A finger link on this robot hand is a servo held at its tail by two plates, one on each side, that turn with the joint before it. We use 160 plates a year and want a single shape for both sides. Set the origin where the joint axis meets the outer face of the horn, X along the link. The horn is 20.5 mm across, with an 8 mm boss and eight M2 threads, 2 deep, on a 16 circle.

The next servo's case starts at X 17.75, and its face lies 2 below the horn's. It takes M2.5 screws at X 21, Y ±11. Their threads are in its metal middle body, and begin 6.5 below the face at the front, where the horn is, and 8.7 below the face at the back. The servo behind has its face at that same lower level, and its nose corners sweep a radius of 17 about the axis. The joint stalls at 3.0 N m.

One shape for both sides means a plate symmetrical about its long axis. I mill it from 6061 aluminium in two set-ups.

The plate is 2.2 thick over the horn, so an M2 x 4 screw reaches 1.8 into a 2 deep thread. Five screws surround an open slot 8.4 wide, which slips over the boss. They fill only half the circle, so their centre lies 3.86 ahead of the axis, and the torque turns about that centre. On the horn side the two outermost, 8.88 from it, carry the most at stall: 3.0 x 0.00888 / 0.000245 = 109 N each, where 0.000245 m² is the sum of the five squared distances.

A foot steps down 2 to meet the next case. It starts at X 17.75, 0.75 outside the circle swept by the servo behind, and ends at 24.5, just past the screws. There the plate is 4.2 thick, which allows counterbores 2.7 deep and leaves 1.5 under the heads. The outline widens from 20 at the horn to 30 at the foot, because the case screws are 22 apart. A small triangular window goes through the middle.

CAD program (build123d, mm):

```python
"""Link plate. z = 0 bears on the horn; the foot steps down to the case of the next servo."""

import math
from build123d import *

LINK = 53  # between flexion axes
SERVO_L = 46.5
SERVO_H = 34
SERVO_NOSE = 11.25
SERVO_TAIL = SERVO_L - SERVO_NOSE
CORNER_REAR = -32
CORNER_Y = 11
HORN_FACE = 19
HORN_PCD = 16
M2_CLEAR = 2.2
M25_CLEAR, M25_BORE = 2.7, 5
CHEEK_T, FORK_SLOT = 2.2, 8.4  # an M2 x 4 goes 1.8 into the horn
FORK_ANGLES = (-90, -45, 0, 45, 90)
PLATE_BACK, PLATE_END, PLATE_HALF_HORN, PLATE_HALF_END = 3, 24.5, 10, 15
PLATE_SCREW_X = LINK + CORNER_REAR
FOOT_X, FOOT_H = LINK - SERVO_TAIL, HORN_FACE - SERVO_H / 2
PLATE_SINK = 2.7  # an M2.5 x 14 goes 6 into the middle body from the front, 3.8 from the back
PLATE_WINDOW = ((12.5, -5.5), (17.5, 0), (12.5, 5.5))


def rounded(corners):
    """A sketch through (x, y, corner radius) points."""
    with BuildSketch() as sketch:
        Polygon(*[corner[:2] for corner in corners], align=None)
        for x, y, radius in corners:
            if radius:
                fillet(sketch.vertices().sort_by_distance((x, y, 0))[0], radius)
    return sketch.sketch


def symmetric(half):
    """The same, mirrored about the x axis."""
    return rounded([*[(x, -y, radius) for x, y, radius in half], *half[::-1]])


def polar(radius, angle):
    return radius * math.cos(math.radians(angle)), radius * math.sin(math.radians(angle))


def block(x, y, z):
    """A box between the limits given on each axis."""
    return Solid.make_box(abs(x[1] - x[0]), abs(y[1] - y[0]), abs(z[1] - z[0]), Plane((min(x), min(y), min(z))))


def fork_sketch(corners, back):
    """A cheek whose open slot slips over the boss of a horn."""
    with BuildSketch() as sketch:
        add(symmetric(corners))
        with Locations((-FORK_SLOT, 0)):
            SlotCenterToCenter(2 * FORK_SLOT, FORK_SLOT, mode=Mode.SUBTRACT)
        fillet([v for v in sketch.vertices() if abs(v.X + back) < 0.01 and abs(abs(v.Y) - FORK_SLOT / 2) < 0.01], 1.5)
    return sketch.sketch


FORK_HOLES = [polar(HORN_PCD / 2, angle) for angle in FORK_ANGLES]


def plate_sketch():
    return fork_sketch([(-PLATE_BACK, PLATE_HALF_HORN, 2), (PLATE_END, PLATE_HALF_END, 3.4)], PLATE_BACK)


def plate_window_sketch():
    return rounded([(x, y, 1.1) for x, y in PLATE_WINDOW])


with BuildPart() as plate:
    extrude(Pos(0, 0, -FOOT_H) * plate_sketch(), FOOT_H + CHEEK_T)
    add(block((-PLATE_BACK, FOOT_X), (-PLATE_HALF_END, PLATE_HALF_END), (-FOOT_H, 0)), mode=Mode.SUBTRACT)
    extrude(plate_window_sketch(), CHEEK_T, mode=Mode.SUBTRACT)
    with Locations(*FORK_HOLES):
        Hole(M2_CLEAR / 2)
    with Locations((PLATE_SCREW_X, 0, CHEEK_T)), GridLocations(0, 2 * CORNER_Y, 1, 2):
        CounterBoreHole(M25_CLEAR / 2, M25_BORE / 2, PLATE_SINK)

result = plate.part
```
